- Carries one corner of a desktop laser engraver, and ties two frame rails together there.
- Datum: the side rail's axis at its end face; x inward across the machine, y up.
- Side rail: 20 x 20 mm, with an M5 thread on its axis at (0, 0).
- Cross rail: 20 mm high, its outer face flush with that end face, from x = 10 inward. It has a slot along y = 0 that takes an M5 nut anywhere.
- Bench: at y = -48.
- A belt's loose end passes over the rail at x = 0, its underside at y = 10.3.
- Boards 300 mm wide pass between the two front feet, so stay within x = 80.
- Load: 60 N straight down.
- Dry indoor use, in full view.
- 12,000 a year, with no tooling budget.

A flat plate across the rail ends reaches both threads and the bench, so the foot is laser cut from 5 mm black cast acrylic. It needs no tool and no bending, and one outline serves all four corners because it can be turned over.

One hole lies on the side rail's axis and the other 29 mm along the cross rail's slot. Two screws stop the foot from turning and hold the corner square. Both holes are 5.5 mm, so the corner can be squared before the M5 screws are tightened.

The top edge is at y = 10, flush with the rails and just under the belt's end. The leg narrows to 18.5 mm at the bench. There 60 N gives less than 1 MPa of compression, so the load doesn't set the width. The inner end runs to x = 37, which leaves 5 mm of acrylic beside the second hole. Corners are rounded to 1 mm.

CAD program (CadQuery, mm):

```python
"""Foot."""

import cadquery as cq

RAIL_Z = 48
PLATE = 5
EDGE_R = 1
M5_CLEAR = 5.5
FOOT_PITCH = 29
FOOT_OUTLINE = [(-10, 10), (-10, -10), (0, -RAIL_Z), (18.5, -RAIL_Z), (23.5, -20), (37, -8), (37, 6), (33, 10)]
outline = FOOT_OUTLINE
holes = [(0, 0, M5_CLEAR), (FOOT_PITCH, 0, M5_CLEAR)]
thickness = PLATE
radius = EDGE_R

part = cq.Workplane("XY").polyline(outline).close().extrude(thickness).edges("|Z").fillet(radius)
for x, y, d in holes:
    part = part.moveTo(x, y).circle(d / 2).cutBlind(thickness)

result = part
```
